This block joins a servo motor to a ball screw and takes the screw's thrust, up to 200 N either way. Datum: motor face X0, foot Z0, centre Y0. The common axis is at Z44.

The motor has a 50 mm square flange, a 30 h7 pilot 2.5 long, and two M4 screws in opposite corners on a 58 mm circle, the upper one on the +Y side. A coupling 20 mm in diameter lies from X2 to X22; its clamp screws, at X5.75 and X18.25 and both at Y6.5, are tightened from above. Two 26 mm bearings sit from X30 to X46. A retainer with a 46.95 mm rim starts at X44.5 and presses on them, with four M4 screws on a 36 mm circle. The retainer also carries a buffer, on which the slider may knock toward the motor with up to 2 J.

The foot stands in a 46 mm channel with 13 mm walls, on M5 screws at X8 and X39 and 4 mm dowels at X23.5, all at Y±17.5. A top cover rests at Z77.5 (M4 at X38.5, Y±11). Side covers bear at Y±37, Z34, X38.5. Close the gap between the covers, Z59 to Z72. We need 1,500 a year.

Foot, cover lugs and gap-closing cheeks all run along X, so a 47 mm slice of 6063-T6 extrusion gives their shape. Only the foot, end faces, seats, window and holes are machined.

The foot is cut first and is the datum for both seats; the bearing seat's axis is held within ±0.01 mm of its height. The bearing seat, 26 H7, and the retainer's recess, 47 H7, are bored in one set-up, so the retainer is centred on the bearings. The recess is 3 mm deep, and its floor stays 0.5 mm clear of the retainer, which therefore clamps the bearings and not the housing. At its sides the recess leaves 1.5 mm of wall in the 50 mm body.

Between the seats, a 23 mm bore clears the coupling by 1.5 mm and leaves a shoulder for the outer ring. A 20 mm square window in the roof exposes both clamp screws.

One dowel has a round hole. The other has a slot that points at it, so an error in the dowels' pitch cannot jam the foot.

CAD program (build123d, mm):

```python
"""Motor housing.

The solid starts at the motor face, X0, but its foot lies at Z14, so every Z is 14 more than in the brief.
HOUSING_X and the places of cover screws, bearings, recess and retainer count from the robot's end, 63 before the motor face.
"""

import math
from build123d import *

AXIS_Z = 58
PITCH = {2.5: 0.45, 3: 0.5, 4: 0.7, 5: 0.8, 6: 1}  # ISO metric coarse
MOUTH, EDGE, LEAD_IN = 0.25, 0.3, 0.5  # chamfers on small holes, on small seats and on large ones
DRILL_POINT, RUN_OUT = 140, 3  # a blind thread is drilled this many pitches deeper
PLAY = 0.5  # left where sawn, extruded, moulded or stacked sizes meet
COVER_T, TIP_R = 2, 0.5
SIDE_TOP = 73
PAD_Y, PAD_H = 37, 10  # flat pad behind the upper screws
UPPER_SCREW_Z = 48
HOUSING_SCREW_X = 101.5
COVER_THREAD = 8
TOP_Z = 93.5
SKIRT_Z = 86
ROOF_Z = TOP_Z - COVER_T
TOP_SCREW_Y = 11
BASE_H = 27
LEDGE_Z = 14
HOUSING_X, HOUSING_L = 63, 47
HOUSING_END = HOUSING_X + HOUSING_L
CHEEK_Y, CHEEK_Z, BEAD_Y, BEAD_H = 29, SIDE_TOP + 1, 30.5, 1.2  # a cheek on each side closes the gap between the covers, and has a bead along its lower edge
BLOCK_Y, BLOCK_FOOT_Y, BLOCK_CORNER_R, BLOCK_ROOT_R = 25, 22.5, 2, 6.5
BLOCK_BOLT_Y, BLOCK_THREAD = 17.5, 10
HOUSING_BOLTS, HOUSING_DOWEL = (8, 39), 23.5  # from the motor face
DOWEL_D = 4
DOWEL_DEPTH = 7
DOWEL_SLOT_L = 5  # the housing's front dowel stands in a hole, and its rear one in a slot that points at it and takes up the error of their pitch
FAR_SLOT_W = DOWEL_D + 0.05  # only for a block that is left free sideways; not used here
CAVITY_D = 23  # round the coupling
WINDOW_X, WINDOW_W, WINDOW_R, WINDOW_Z = 14, 20, 4.5, 63  # over the coupling's screws
FIXED_D, FIXED_W = 26, 8  # bearing 7000, seat 26 H7
FIXED_END = HOUSING_END - 1
FIXED_X = FIXED_END - 2 * FIXED_W
RECESS_D = 47
RETAINER_T = 4.5
RETAINER_END = 112
RETAINER_X = RETAINER_END - RETAINER_T
RECESS_X = RETAINER_X - PLAY  # the retainer never meets the recess's floor
RETAINER_PCD = 36
RETAINER_THREAD = 9
MOTOR_PCD = 58
MOTOR_THREAD = 9
PILOT_D = 30
PILOT_SEAT_L = 3
CORNER = MOTOR_PCD / 2 * math.cos(math.radians(45))
EAR_HOLES = [(-CORNER, CORNER), (CORNER, -CORNER)]
DOWN = (0, 0, -1)
LEFT = (-1, 0, 0)
RIGHT = (1, 0, 0)
SIDES = (-1, 1)


def facing(point, normal):
    """A place on a face, with its z along the face's normal."""
    return Plane(point, z_dir=normal).location


def on_axis(x, way=1):
    """A place on the screw's axis, with its z along it."""
    return Location((x, 0, AXIS_Z), (0, 90 * way, 0))


def outline(corners):
    """A closed outline through corners (u, v) or (u, v, radius)."""
    with BuildSketch() as sketch:
        with BuildLine():
            Polyline([c[:2] for c in corners], close=True)
        make_face()
        for u, v, radius in (c for c in corners if len(c) == 3):
            fillet(sketch.vertices().sort_by_distance((u, v, 0))[0], radius)
    return sketch.sketch


def both_sides(half):
    return half + [(-c[0], *c[1:]) for c in reversed(half)]


def turned(profile):
    """A solid of revolution about z from corners (r, z)."""
    with BuildPart() as part:
        revolve(Plane.XZ * outline(profile), Axis.Z)
    return part.part


def point_length(d):
    return d / 2 / math.tan(math.radians(DRILL_POINT / 2))


def tapped(places, d, depth):
    """Blind threads, with the tap drill running on below them."""
    core, deep = d - PITCH[d], depth + RUN_OUT * PITCH[d]
    tool = turned([(0, 0), (d / 2 + MOUTH, 0), (d / 2, -MOUTH), (d / 2, -depth), (core / 2, -depth), (core / 2, -deep), (0, -deep - point_length(core))])
    with Locations(*places):
        add(tool, mode=Mode.SUBTRACT)


def reamed(places, d, depth):
    """Blind dowel holes, drilled 0.2 under and 1 deeper."""
    core = d - 0.2
    tool = turned([(0, 0), (d / 2 + MOUTH, 0), (d / 2, -MOUTH), (d / 2, -depth), (core / 2, -depth), (core / 2, -depth - 1), (0, -depth - 1 - point_length(core))])
    with Locations(*places):
        add(tool, mode=Mode.SUBTRACT)


def bored(places, d, depth, mouth=0.0):
    """Flat-bottomed or through holes, with a chamfer at the mouth."""
    rim = [(d / 2 + mouth, 0), (d / 2, -mouth)] if mouth else [(d / 2, 0)]
    tool = turned([(0, 0), *rim, (d / 2, -depth), (0, -depth)])
    with Locations(*places):
        add(tool, mode=Mode.SUBTRACT)


def block_foot(stock=0.0):
    """The foot, which stands in the base's channel."""
    return [(BLOCK_FOOT_Y - 1 - stock, LEDGE_Z - stock), (BLOCK_FOOT_Y, LEDGE_Z + 1)]


def block_lug(below, above):
    """The lug for a side cover, between flanks that lie so far from the middle."""
    low, high = UPPER_SCREW_Z - PAD_H / 2 - 1, UPPER_SCREW_Z + PAD_H / 2 + 1
    return [(below, low, BLOCK_ROOT_R), (PAD_Y, low, BLOCK_CORNER_R), (PAD_Y, high, BLOCK_CORNER_R), (above, high, BLOCK_ROOT_R)]


def block_bead():
    return [(BEAD_Y, CHEEK_Z, TIP_R), (BEAD_Y, CHEEK_Z + BEAD_H, TIP_R)]


def housing_section(stock=0.0):
    """Above the base's walls it widens to the motor's flange; the top cover lies on its roof."""
    flare = [(BLOCK_FOOT_Y, BASE_H + 1, BLOCK_CORNER_R), (BLOCK_Y, BASE_H + 1 + BLOCK_Y - BLOCK_FOOT_Y, BLOCK_CORNER_R)]
    cheek = [(BLOCK_Y, CHEEK_Z, 1), *block_bead(), (CHEEK_Y, CHEEK_Z + BEAD_H + 1, TIP_R), (CHEEK_Y, SKIRT_Z - PLAY, TIP_R), (BLOCK_Y, SKIRT_Z - PLAY, 1)]
    return outline(both_sides([*block_foot(stock), *flare, *block_lug(BLOCK_Y, BLOCK_Y), *cheek, (BLOCK_Y, ROOF_Z, BLOCK_CORNER_R)]))


def dowel_slot(width):
    """Along y, below z = 0; it is milled out from a hole that is drilled as for a reamer."""
    core, deep = DOWEL_D - 0.2, DOWEL_DEPTH + 1
    with BuildPart() as slot:
        with BuildSketch():
            SlotOverall(DOWEL_SLOT_L, width, rotation=90)
        extrude(amount=-DOWEL_DEPTH)
        with BuildSketch():
            SlotOverall(DOWEL_SLOT_L + 2 * MOUTH, width + 2 * MOUTH, rotation=90)
        extrude(amount=-MOUTH, taper=45)
        add(turned([(0, 0), (core / 2, 0), (core / 2, -deep), (0, -deep - point_length(core))]))
    return slot.part


def foot_holes(bolts, dowel, floats=False):
    tapped([facing((x, s * BLOCK_BOLT_Y, LEDGE_Z), DOWN) for x in bolts for s in SIDES], 5, BLOCK_THREAD)
    front, rear = (Plane((dowel, s * BLOCK_BOLT_Y, LEDGE_Z), x_dir=RIGHT, z_dir=DOWN).location for s in SIDES)
    if not floats:
        reamed([front], DOWEL_D, DOWEL_DEPTH)
    slot = dowel_slot(FAR_SLOT_W if floats else DOWEL_D)
    with Locations([front, rear] if floats else [rear]):
        add(slot, mode=Mode.SUBTRACT)


def cover_holes(x):
    tapped([(x, s * TOP_SCREW_Y, ROOF_Z) for s in SIDES], 4, COVER_THREAD)
    tapped([facing((x, s * PAD_Y, UPPER_SCREW_Z), (0, s, 0)) for s in SIDES], 4, COVER_THREAD)


def retainer_holes():
    return [tuple(p.position)[:2] for p in PolarLocations(RETAINER_PCD / 2, 4, 45).local_locations]


with BuildPart() as housing:
    extrude(Plane.YZ * housing_section(), HOUSING_L, dir=RIGHT)
    bored([on_axis(HOUSING_L)], CAVITY_D, HOUSING_L)
    bored([on_axis(HOUSING_L)], RECESS_D, HOUSING_END - RECESS_X, EDGE)
    floor = on_axis(RECESS_X - HOUSING_X)
    bored([floor], FIXED_D, RECESS_X - FIXED_X, LEAD_IN)
    bored([on_axis(0, -1)], PILOT_D, PILOT_SEAT_L, LEAD_IN)
    with BuildSketch(Plane.XY.offset(WINDOW_Z)):
        with Locations((WINDOW_X, 0)):
            RectangleRounded(WINDOW_W, WINDOW_W, WINDOW_R)
    extrude(amount=ROOF_Z - WINDOW_Z, mode=Mode.SUBTRACT)
    tapped([facing((0, v, AXIS_Z - u), LEFT) for u, v in EAR_HOLES], 4, MOTOR_THREAD)
    tapped([floor * Pos(p) for p in retainer_holes()], 4, RETAINER_THREAD)
    foot_holes(HOUSING_BOLTS, HOUSING_DOWEL)
    cover_holes(HOUSING_SCREW_X - HOUSING_X)

result = housing.part
```
